- The gripping surface of a fold roller: two such rollers pull a stapled set in by its middle and crease it.
- Datum: the roller's axis and the middle of its length.
- Core: steel, 30 mm in diameter and 386 mm long, running on journals at both ends.
- The partner roller's axis is 36 mm away when the two touch; both surfaces are alike.
- Sheets up to 297 mm wide, centred; booklets 0.4 to 3.2 mm thick. A blade 310 mm wide pushes them toward the nip.
- The rollers press together with about 230 N, rising to 285 N on the thickest booklet, and turn at 150 rpm.
- The crease must be even from end to end.
- Paper dust, dry room.
- 600 a year.

The surface must grip paper and still press a sharp crease. Soft rubber would wrap round the spine, so I choose a hard EPDM, 80 Shore A, only 3 mm thick.

Two equal rollers that touch at 36 mm between axes must each be 36 mm in diameter. A length of 320 mm covers the widest sheet with 11.5 mm over at each side, and the blade with 5 mm. At 285 N on a 297 mm booklet the line load is about 1 N/mm.

A loose tube could creep on the core under the drive. The rubber is therefore vulcanised onto the steel in a compression mould. Moulding alone does not make it round enough for an even crease, so the mould leaves stock, and the sleeve is skimmed while the roller turns on its own journals. That holds 36 mm within 0.05 mm each way. The wall is even and the ends are square, so the mould stays simple.

The model, in CadQuery:

```python
"""Roller sleeve. A hard cover, 80 Shore A, vulcanised onto its shaft and then trued on the journals."""

import cadquery as cq

ROLLER_D = 36
ROLLER_WIDTH = 320
CORE_D = 30

result = (
    cq.Workplane("XY")
    .workplane(offset=-ROLLER_WIDTH / 2)
    .circle(ROLLER_D / 2)
    .circle(CORE_D / 2)
    .extrude(ROLLER_WIDTH)
)
```
